A robot's hollow cast arm has a core opening in its outer face. A bundle of motor cables comes out there, and the opening is far larger than the bundle. Design the cover that narrows it.

Positions are on the arm's flat face, from the opening's lower end on the bundle's centreline; x runs along the arm.
- Opening: x 0 to 182, y −36 to +40.
- Four M6 threads, 14 mm deep: x = −18 and 186, y = −44 and +54.
- Bundle: 32 mm diameter, along y = 0. It leaves at about 35° to the face and crosses it near x = 99. It shifts a few millimetres as the arm moves and must not chafe.
- A raised pad starts at x = 199. The face rounds off beyond y = −55 and y = +80.
- No load but knocks; weld spatter outside.
- 400 needed a year.

Nothing loads this plate, so 1.9 mm mild steel, laser cut flat, is enough, and it stands up to spatter. It measures 228 × 118 mm, which covers the opening and all four threads and stops 3 mm short of the raised pad. Four 6.6 mm holes take M6 screws.

The window for the cables decides the rest. A 32 mm bundle at 35° cuts the face over 32 / sin 35° = 56 mm of length. I make the window 136 mm long, from x = 40 to 176, so the bundle can shift along the arm. Across, 52 mm leaves 10 mm on each side. The window's corners have 22 mm radii, and the plate is tumbled after cutting so that no burr is left to wear the cable sheaths. The outer corners are rounded to 8 mm.

CAD program (build123d, mm):

```python
"""Arm cover. Here x is the brief's x plus 640 and y is the brief's y plus 2; z = 0 lies on the arm's face."""

import math
from typing import NamedTuple
from build123d import *

SLOT_PLAY = 1  # along the slot for a dowel that only clocks
CUTTER_R = 19.05 / 2
WAYS = {"+X": (1, 0, 0), "-X": (-1, 0, 0), "+Y": (0, 1, 0), "-Y": (0, -1, 0), "+Z": (0, 0, 1), "-Z": (0, 0, -1)}
CENTRE = ((0, 0),)


def grid(us, vs):
    return tuple((u, v) for u in us for v in vs)


def oblong(u0, v0, u1, v1, r=0):
    return ((u0, v0, r), (u1, v0, r), (u1, v1, r), (u0, v1, r))


def site(axis, level, spot=(0, 0)):
    """The place on a face, with its z along the axis."""
    u, v = spot
    origin = {"X": (level, u, v), "Y": (u, level, v), "Z": (u, v, level)}[axis[1]]
    return Plane(origin, x_dir=(0, 1, 0) if axis[1] == "X" else (1, 0, 0), z_dir=WAYS[axis]).location


def sites(feature):
    return [site(feature.axis, feature.level, spot) for spot in feature.spots]


class Flat(NamedTuple):
    """An oblong pad, milled flat."""
    axis: str
    level: float
    size: tuple
    spots: tuple = CENTRE


class Slotted(NamedTuple):
    """A slot for a dowel of diameter d. It fits across, and leaves SLOT_PLAY toward the pilot or first dowel at `about`"""
    axis: str
    level: float
    spots: tuple
    d: float
    depth: float
    about: tuple = (0, 0)


class Sheet(NamedTuple):
    """A flat blank with its holes (spots, diameter) and windows; each bend is (x at which it starts, angle)."""
    t: float
    corners: tuple
    holes: tuple = ()
    windows: tuple = ()
    bends: tuple = ()

    @property
    def radius(self):
        return round(1.5 * self.t)

    def allowance(self, angle):
        return math.radians(abs(angle)) * (self.radius + 0.43 * self.t)

    def flange(self, k):
        """Where the flat lies after its first k bends."""
        at = Location()
        for x, angle in self.bends[:k]:
            z = self.t + self.radius if angle > 0 else -self.radius
            at = at * Pos(x, 0, z) * Rot(0, -angle, 0) * Pos(-x - self.allowance(angle), 0, -z)
        return at


COVER_T = 1.9
ARM_COVER_SPOTS = grid((622, 826), (-42, 56))
ARM_COVER = Sheet(COVER_T, oblong(608, -52, 836, 66, 8), ((ARM_COVER_SPOTS, 6.6),), (oblong(680, -24, 816, 28, 22),))


def outline(corners):
    """A polygon; a third number rounds that corner."""
    with BuildSketch() as sketch:
        Polygon(*[c[:2] for c in corners], align=None)
        for u, v, r in (c for c in corners if len(c) > 2 and c[2]):
            fillet(sketch.vertices().sort_by_distance((u, v, 0))[0], r)
    face = sketch.face()
    return face if face.normal_at().Z > 0 else -face


def revolved(section):
    """A solid about z from corners (diameter, z)."""
    with BuildPart() as part:
        revolve(Plane.XZ * outline([(d / 2, *rest) for d, *rest in section]), Axis.Z)
    return part.part


def machine(*features, at=Location()):
    for feature in features:
        if isinstance(feature, Flat):
            with BuildPart() as pass_over:
                with BuildSketch():
                    RectangleRounded(*feature.size, CUTTER_R)
                extrude(amount=25)
            cutter = pass_over.part
        elif isinstance(feature, Slotted):
            toward = (sites(feature)[0].inverse() * site(feature.axis, feature.level, feature.about)).position
            with BuildPart() as slot:
                with BuildSketch():
                    SlotCenterToCenter(SLOT_PLAY, feature.d, math.degrees(math.atan2(toward.Y, toward.X)))
                extrude(amount=-feature.depth)
            cutter = slot.part
        else:
            cutter = revolved(feature.section())
        add([at * place * cutter for place in sites(feature)], mode=Mode.SUBTRACT)


def blank(sheet):
    edge, windows = outline(sheet.corners), [outline(w) for w in sheet.windows]
    with BuildSketch() as flat:
        add(edge)
        for window in windows:
            add(window, mode=Mode.SUBTRACT)
        for spots, d in sheet.holes:
            with Locations(*spots):
                Circle(d / 2, mode=Mode.SUBTRACT)
    return flat.face()


def folded(sheet, *cuts):
    """Flange by flange and bend by bend; the cuts are made in the last flange."""
    flat, start = blank(sheet), -1000
    with BuildPart() as part:
        for k, (x, angle) in enumerate((*sheet.bends, (1000, 0))):
            flange = Solid.extrude((flat & outline(oblong(start, -1000, x, 1000))).face(), (0, 0, sheet.t))
            add(sheet.flange(k) * flange)
            if angle:
                line = Axis((x, 0, sheet.t + sheet.radius), (0, -1, 0)) if angle > 0 else Axis((x, 0, -sheet.radius), (0, 1, 0))
                revolve(sheet.flange(k) * flange.faces().sort_by(Axis.X)[-1], line.located(sheet.flange(k)), abs(angle))
            start = x + sheet.allowance(angle)
        machine(*cuts, at=sheet.flange(len(sheet.bends)))
    return part.part


result = folded(ARM_COVER)
```
